Under the upper housing of an antenna tracker hangs a tray that holds the pan motor and the spindle's lower bearing. Measure down from its top face and out from the pan axis. The housing offers lands beside the motor, from 10 mm behind the axis, with two 2.5 mm dowels standing 2.2 mm out, 15.5 mm each side and 19 behind. The bearing, 26 x 5, lies from 2 to 7 mm down; the spindle ends at 7.5. It takes 400 N sideways in a knock and 40 N downward preload. The gear motor, 12 x 10 mm with a 4 mm boss and M1.6 threads 9 apart, stands 21.25 mm behind; its 10 mm shaft must reach 8 mm above the tray. A sensor board on top and a small fork below both need M2 threads 8.5 mm each side, 15.6 in front. The room is 43 mm wide, round in front, and ends 30 mm behind. Screw bosses of the lower shell narrow it to 17.4 mm each side at 5.2 in front, and to 18.1 mm each side from 23 behind. 500 a year.

The tray sets the gear centres and the bearing line, so the bearing's seat and the dowel holes are bored together from above. It is milled from 6061-T6; four M2.5 screws hold it to the lands.

The plate is 2.5 mm thick. A boss 5.7 mm deep hangs under it, with 2 mm of wall round the bearing and a 1.2 mm lip below that takes the preload. The boss ends 0.7 mm below the spindle, so a flat fork can be screwed across it.

The boss runs on forward under the sensor board. There the tray is 8.2 mm thick, and one tapped hole on each side takes the board's screw from above and the fork's from below.

The gearbox sits in a pocket 1 mm deep with relieved corners, which stops it turning. The 1.5 mm web above it leaves 8.5 mm of shaft.

The part in build123d (millimetres):

```python
"""Drive tray. The plate stands on z = 0, and the boss of the lower bearing hangs under it."""

from build123d import *

CLEAR = {1.6: 1.8, 2: 2.2, 2.5: 2.7, 3: 3.2}
LEAD_IN = 0.3
SEAM_Z = 32.7
BRG_OD = 26
LOWER_BRG_Z = 25.7
MODULE = 0.5
WHEEL_TEETH = 68
PINION_TEETH = 17
MOTOR_Y = MODULE * (WHEEL_TEETH + PINION_TEETH) / 2
MOTOR_W = 12
MOTOR_H = 10
MOTOR_BOSS_D = 4
MOTOR_SCREWS = 9
TRAY_T, TRAY_BOSS_H, TRAY_HOLE_D, TRAY_DOWEL_D, MOTOR_WEB = 2.5, 5.7, 23.5, 2.54, 1.5
TRAY_Z = SEAM_Z - TRAY_T
TRAY_BOSS_R = 15
TRAY_FRONT = [(11, -17.8, 3), (TRAY_BOSS_R, -12, 4)]
TRAY_REAR = [(TRAY_BOSS_R, 2, 5.5), (20.7, 9.5, 2), (20.7, 15.5, 2), (17.5, 20, 4), (17.5, 28.5, 3)]
TRAY_SCREW_HALF, TRAY_DOWEL = [(17.5, 13), (14.5, 25)], (15.5, 19)
SENSOR_Y = -15.4
SENSOR_SCREW = (8.5, -0.2)
UNDER = (Align.CENTER, Align.CENTER, Align.MAX)


def both_sides(*points):
    return [(side * x, y) for x, y in points for side in (1, -1)]


TRAY_SCREWS, TRAY_DOWELS = both_sides(*TRAY_SCREW_HALF), both_sides(TRAY_DOWEL)
MOTOR_HOLES = both_sides((MOTOR_SCREWS / 2, MOTOR_Y))
SENSOR_SCREWS = both_sides((SENSOR_SCREW[0], SENSOR_Y + SENSOR_SCREW[1]))  # the fork's screws enter the same holes from below


def outline(corners):
    """A polygon through (x, y, radius), each corner rounded by its own radius."""
    with BuildSketch() as sketch:
        Polygon(*[c[:2] for c in corners], align=None)
        for x, y, radius in corners:
            if radius:
                fillet(sketch.vertices().sort_by_distance((x, y, 0))[0], radius)
    face = sketch.faces()[0]
    return Sketch([face if face.normal_at().Z > 0 else -face])


def symmetric(half):
    """The outline whose right half runs through these corners, from the bottom up."""
    return outline(half + [(-x, y, radius) for x, y, radius in reversed(half)])


def turned(profile):
    """A solid of revolution about z through (radius, z)."""
    with BuildPart() as part:
        with BuildSketch(Plane.XZ):
            Polygon(*profile, align=None)
        revolve(axis=Axis.Z)
    return part.part


def at(points, place=Location()):
    """The place, shifted to each (x, y)."""
    return [Pos(x, y) * place for x, y in points]


def tray_boss():
    with BuildSketch() as boss:
        add(symmetric(TRAY_FRONT + [(TRAY_BOSS_R, 0, 0)]))
        Circle(TRAY_BOSS_R)
    return boss.sketch


shoulder = LOWER_BRG_Z - TRAY_Z
with BuildPart() as tray:
    with BuildSketch():
        add(symmetric(TRAY_FRONT + TRAY_REAR))
    extrude(amount=TRAY_T)
    extrude(tray_boss(), amount=-TRAY_BOSS_H)
    with BuildSketch():  # seat of the gearbox, with relieved corners
        with Locations((0, MOTOR_Y)):
            Rectangle(MOTOR_W + 0.1, MOTOR_H + 0.1)
            with GridLocations(MOTOR_W - 1.2, MOTOR_H - 1.2, 2, 2):
                Circle(1.1)
    extrude(amount=TRAY_T - MOTOR_WEB, mode=Mode.SUBTRACT)
    add(turned([(0, -TRAY_BOSS_H), (TRAY_HOLE_D / 2, -TRAY_BOSS_H), (TRAY_HOLE_D / 2, shoulder), (BRG_OD / 2, shoulder),  # H7 seat of the lower bearing
                (BRG_OD / 2, TRAY_T - LEAD_IN), (BRG_OD / 2 + LEAD_IN, TRAY_T), (0, TRAY_T)]), mode=Mode.SUBTRACT)
    for points, d in (([(0, MOTOR_Y)], MOTOR_BOSS_D + 0.2), (MOTOR_HOLES, CLEAR[1.6]), (TRAY_SCREWS, CLEAR[2.5]), (TRAY_DOWELS, TRAY_DOWEL_D), (SENSOR_SCREWS, 2)):
        with Locations(*at(points, Pos(Z=TRAY_T))):
            Cylinder(d / 2, TRAY_T + TRAY_BOSS_H, align=UNDER, mode=Mode.SUBTRACT)

result = tray.part
```
